- Job: hang the body of a 5 t hand chain hoist from the holder of its top hook, and let the two swing.
- Datum: the middle plane between the body's two side plates.
- Side plates: each 6 mm thick, inner faces at ±26 mm, holes 18.1 mm.
- Holder's eye: bore 18.5 mm, from −22 to +22 mm.
- A 2.5 mm cover lies on the outside of the plate on the + side, with a 19 mm hole. The − side is closed off, so the pin has to go in and come out through the cover.
- Load: 24.5 kN across the pin, 1.5 times that at proof test.
- It must not work its way out, yet be removable on site with hand tools.
- Outdoors, greased. 3,000 a year.

Bending settles the material. The eye spreads the load over 44 mm and the plates carry it at ±29 mm, so the moment is 12.3 kN × 18 mm = 221 N m. On 18 mm diameter that is 385 MPa, and 580 MPa at proof. Tempered 42CrMo4 carries this; mild steel would bend.

The pin is turned plain, without a head, so it can leave through the cover. Two 3.2 mm cross holes at ±24 mm take split pins. They sit in the 4 mm gaps between eye and plates, where they stop the pin both ways. The moment there is only 12.3 kN × 5 mm = 61 N m, so the holes do little harm.

It runs from −31.5 to +35 mm: just inside the far plate, and 0.5 mm proud of the cover. Both ends have 0.6 mm chamfers for entry.

A plain end wouldn't let the pin come out with hand tools: the 0.5 mm that stands proud is all chamfer, with nothing to grip, and the far end can't be reached to push. So the + end has an M6 thread, 8 mm deep, on the pin's axis. Its 5 mm drilling runs on into the cross hole at +24 mm, 11 mm deep in all, which gives the tap room. A screw in it pulls the pin once the split pins are out, and a hole on the axis costs hardly any strength.

CAD program (CadQuery, mm):

```python
"""Suspension pin. It draws out through the gear cover, and so frees the top hook."""

import cadquery as cq

INSIDE, PLATE_T = 26, 6
OUTSIDE = INSIDE + PLATE_T
PIN_D = 18
KEEPERS = (2 - INSIDE, INSIDE - 2)  # split pins through the suspension pin
SPLIT_PIN_HOLE = 3.2
PULL_THREAD, PULL_THREAD_L, PULL_DRILL = 6, 8, 5  # M6, for a screw that pulls the pin; drawn as a plain 6 mm bore
GEAR_COVER_T = 2.5

start, end = -OUTSIDE + 0.5, OUTSIDE + GEAR_COVER_T + 0.5

# With holes along x for split pins.
holes = (
    cq.Workplane("YZ")
    .pushPoints([(0, z) for z in KEEPERS])
    .circle(SPLIT_PIN_HOLE / 2)
    .extrude(PIN_D, both=True)
)

result = (
    cq.Workplane("XY", origin=(0, 0, start))
    .circle(PIN_D / 2)
    .extrude(end - start)
    .faces("|Z")
    .edges()
    .chamfer(0.6)
    .faces(">Z")
    .workplane()
    .cboreHole(PULL_DRILL, PULL_THREAD, PULL_THREAD_L, end - KEEPERS[1])  # runs on into the cross hole
    .cut(holes)
)
```
